This is the soft part of a bolt cutter's grip, and it gives gloved, wet hands a hold. It is formed on a hard plastic core, in a second shot.

Measure X forward from the shoulder of the handle's head (the grip lies at negative X), Y away from the other handle.

- Core sleeve: about 20 mm across at X = -110, 1.2 mm under the finished surface. Raised hard faces stay bare.
- Behind X = -158.5 the core is only a fin 4 mm thick, with a 6 mm hole at (-164.5, -4) that must stay open for a hook.
- A window in the core's inner side, X = -112 to -72, takes a finger pad that hard faces cut off from the rest. A channel 4 mm wide joins it to the tail along the bore.
- A 16 mm tube is later pushed into the bore up to X = -156. Its fit varies a little.
- 60,000 a year.

A soft thermoplastic elastomer suits the hand and can be shot straight over the core, so there is no gluing. It fills the 1.2 mm left over the sleeve and finishes level with the bare hard faces, which leaves no thin lip to peel.

Behind the tube the core is only a fin, so the cover is thickest there and makes up the rounded tail. I gate it at that end, so that the thick part is fed first. The hole for the hook stays open through both materials.

The finger pad can't be reached over the outside. The material runs to it through the channel in the bore, and what stays in the channel is put to use: a strip 3 mm wide stands 0.4 mm into the tube's space and takes up the scatter of the fit. Its front end slopes over 5 mm, so the tube rides up on it instead of tearing it.

Grooves 1 mm wide and 0.4 mm deep mark the surface.

The part in FreeCAD (millimetres):

```python
"""Grip cover."""

import FreeCAD as App
import Part
from FreeCAD import Vector
from math import acos, atan2, cos, degrees, radians, sin, tan

PLAY = 0.1
TUBE_D = 16
TUBE_L = 156
GRIP = [(-174.2, -9.3, -5.5, 1.8), (-173, -9.5, -0.5, 3.8), (-170.5, -9.8, 4.2, 5.8), (-167, -10, 7.8, 7.6), (-162, -10.4, 11, 9.4), (-155, -10.7, 12.7, 10.5),
        (-145, -11, 12.8, 11), (-130, -11.2, 12.4, 11), (-115, -11, 11.9, 11), (-100, -11, 11.4, 11), (-88, -11, 11.3, 11), (-78, -11, 11.7, 11),
        (-71, -11, 13.2, 11.2), (-64.5, -11, 15.5, 11.5), (-58, -10.8, 18, 11.8), (-52, -10.5, 20.5, 12)]
MOUTH = [(-180, -15, 2), (-70, -13, 2), (-63, -7.5, 4), (-38.5, -5, -20), (-55.3, 8.7, 1.5), (-73, 19, 2), (-180, 19, 2)]
HARD_FACE = [(-157.5, -15, 2), (-111.5, -15, 2), (-102.5, -5.3, -3.5), (-76, -3, -1.2), (-77, -15, 2), (-50, -15, 2), (-50, 15.5, 2), (-68.5, 9, -3),
             (-106, 3, 3), (-116, -0.8, -3), (-156.5, -6.3, 2.5)]
SPINE_GROOVE = [(-175, -12), (-167, 2.5), (-160, 8.6), (-69.5, 8.4), (-60, 16)]
PAD_GROOVE = [(-105, -13), (-102, -5), (-81.3, -5), (-82, -13)]
SOFT_T, GROOVE_W, GROOVE_DEPTH, MOULD_DRAFT = 1.2, 1, 0.4, 2
HANG, HANG_D = (-164.5, -4), 6
BORE_D, BORE_DRAFT, RIB_D, RIBS = TUBE_D - 0.1, 0.55, 2.4, 5  # the bore has draft; its ribs have none, and they grip the tube
CAP_T, SLEEVE_Y, FIN_T = 2.5, 11, 4
FIN = [(*HANG, 4.5), (-159, -5.5, 2), (-159, 4, 2)]
FEED_W, FEED_Y, PAD_WINDOW = 4, -9.3, (-112, -72, -6.3)  # the channel and window that feed the pad
CORE_FEED, COVER_FEED = -TUBE_L - CAP_T - 1, -82
SOFT_RIB_W, SQUEEZE, LEAD_IN = 3, 0.4, 6  # the feed strip stands into the bore and takes up the scatter of the fit

ORIGIN, X_AXIS, Y_AXIS, Z_AXIS = Vector(0, 0, 0), Vector(1, 0, 0), Vector(0, 1, 0), Vector(0, 0, 1)


def polar(length, angle):
    return Vector(length * cos(radians(angle)), length * sin(radians(angle)), 0)


def heading(vector):
    return degrees(atan2(vector.y, vector.x))


def tangents(arcs):
    """For each arc of an outline: its start, middle and end."""
    normals = []
    for (x, y, r), (u, v, s) in zip(arcs, arcs[1:] + arcs[:1]):
        step = Vector(u - x, v - y, 0)
        normals.append(heading(step) - degrees(acos((r - s) / step.Length)))
    points = []
    for (x, y, r), start, end in zip(arcs, normals[-1:] + normals, normals):
        sweep = (end - start) % 360 if r > 0 else -((start - end) % 360)
        points.append([Vector(x, y, 0) + polar(r, start + sweep * part) for part in (0, 0.5, 1)])
    return points


def outline(arcs, z=0):
    points = [[point + Vector(0, 0, z) for point in arc] for arc in tangents(arcs)]
    last = points[-1][2]
    edges = []
    for start, middle, end in points:
        edges.append(Part.LineSegment(last, start).toShape())
        edges.append(Part.Arc(start, middle, end).toShape())
        last = end
    return Part.Wire(edges)


def drafted(arcs, height, draft):
    """An outline raised from the parting plane, with draft."""
    inset = height * tan(radians(draft))
    top = [(x, y, r - inset) for x, y, r in arcs]
    return Part.makeLoft([outline(arcs), outline(top, height)], True, True)


def grip_loft(under, highest=100):
    """The front half of the grip's shape, so far under its surface."""
    front = Part.makeBox(400, 400, 200, Vector(-200, -200, 0))
    sections = []
    for x, inner, outer, half in GRIP:
        low, high = inner + under, min(outer - under, highest)
        centre = Vector(x, (low + high) / 2, 0)
        major, minor = Vector(0, (high - low) / 2, 0), Vector(0, 0, half - under)
        if minor.Length > major.Length:
            major, minor = minor, major * -1
        ellipse = Part.Ellipse(centre + major, centre + minor, centre)
        face = Part.Face(Part.Wire([ellipse.toShape()]))
        sections.append(face.common(front).Faces[0].OuterWire)
    return Part.makeLoft(sections, True, False, False, 8)


def feed_channel(start):
    return Part.makeBox(-start, 2.5, FEED_W, Vector(start, FEED_Y, -FEED_W / 2))


def bore_pin(channel_from):
    """The grip's drafted bore between its straight ribs, with the feed channel from there to the mouth."""
    floor = BORE_D / 2 + PLAY
    mouth = floor + TUBE_L * tan(radians(BORE_DRAFT))
    profile = Part.makePolygon([
        Vector(-TUBE_L, 0, 0), Vector(-TUBE_L, floor, 0), Vector(0, mouth, 0), Vector(0, 0, 0), Vector(-TUBE_L, 0, 0),
    ])
    pin = Part.Face(profile).revolve(ORIGIN, X_AXIS, 360)

    crest, r = BORE_D / 2, RIB_D / 2
    a, b = Vector(-TUBE_L, crest + r, -r), Vector(-TUBE_L, crest + r, r)
    c, d = Vector(-TUBE_L, crest + r + 2, r), Vector(-TUBE_L, crest + r + 2, -r)
    section = Part.Wire([
        Part.Arc(a, Vector(-TUBE_L, crest, 0), b).toShape(),
        Part.LineSegment(b, c).toShape(),
        Part.LineSegment(c, d).toShape(),
        Part.LineSegment(d, a).toShape(),
    ])
    rib = Part.Face(section).extrude(Vector(TUBE_L, 0, 0))
    for i in range(RIBS):
        pin = pin.cut(rib.rotated(ORIGIN, X_AXIS, i * 360 / RIBS))
    return pin.fuse(feed_channel(channel_from))


def cover_pin():
    """The bore as the second shot leaves it."""
    crest = SQUEEZE - TUBE_D / 2
    z = -SOFT_RIB_W / 2
    profile = Part.makePolygon([
        Vector(-TUBE_L, FEED_Y, z),
        Vector(COVER_FEED - 1, FEED_Y, z),
        Vector(COVER_FEED - LEAD_IN, crest, z),
        Vector(-TUBE_L, crest, z),
        Vector(-TUBE_L, FEED_Y, z),
    ])
    strip = Part.Face(profile).extrude(Vector(0, 0, SOFT_RIB_W))
    return bore_pin(COVER_FEED).cut(strip)


def sleeve_half():
    """The part of the core that lies under the soft cover."""
    beyond = Part.makeBox(20, 40, 40, Vector(-20, -20, -20))
    beyond = beyond.rotated(ORIGIN, Y_AXIS, MOULD_DRAFT).translated(Vector(-TUBE_L - CAP_T, 0, 0))
    start, end, y = PAD_WINDOW
    window = Part.makeBox(end - start, 10, 30, Vector(0, -10, -15))
    window = window.rotated(ORIGIN, X_AXIS, -MOULD_DRAFT).translated(Vector(start, y, 0))
    return grip_loft(SOFT_T, SLEEVE_Y).cut(beyond).fuse(drafted(FIN, FIN_T / 2, MOULD_DRAFT)).cut(window)


def hang_hole():
    top = HANG_D / 2 + TUBE_D * tan(radians(MOULD_DRAFT))
    return Part.makeCone(HANG_D / 2, top, TUBE_D, Vector(*HANG, 0))


def groove(path, bend):
    """A round-ended groove along a path, with its corners bent to a radius."""
    points = [Vector(x, y, 0) for x, y in path]
    half = GROOVE_W / 2
    there, back = [], []
    for before, corner, after in zip(points, points[1:], points[2:]):
        a, b = (before - corner).normalize(), (after - corner).normalize()
        centre = corner + (a + b).normalize() * (bend / sin(a.getAngle(b) / 2))
        turn = bend if b.cross(a).z > 0 else -bend  # positive to the left
        there.append((centre.x, centre.y, half + turn))
        back.append((centre.x, centre.y, half - turn))
    arcs = [(*path[0], half)] + there + [(*path[-1], half)] + back[::-1]
    return Part.Face(outline(arcs)).extrude(Vector(0, 0, TUBE_D))


def grip_half():
    """The front half of the whole grip, before its bore."""
    grooves = groove(SPINE_GROOVE, 8).fuse(groove(PAD_GROOVE, 2)).cut(grip_loft(GROOVE_DEPTH))
    return grip_loft(0).common(drafted(MOUTH, TUBE_D, MOULD_DRAFT)).cut(grooves).cut(hang_hole())


core = drafted(HARD_FACE, TUBE_D, MOULD_DRAFT).fuse(sleeve_half()).cut(feed_channel(CORE_FEED))
cover_half = grip_half().cut(core)
cover = cover_half.fuse(cover_half.mirror(ORIGIN, Z_AXIS)).cut(cover_pin()).removeSplitter()

result = cover
Part.show(result)
```
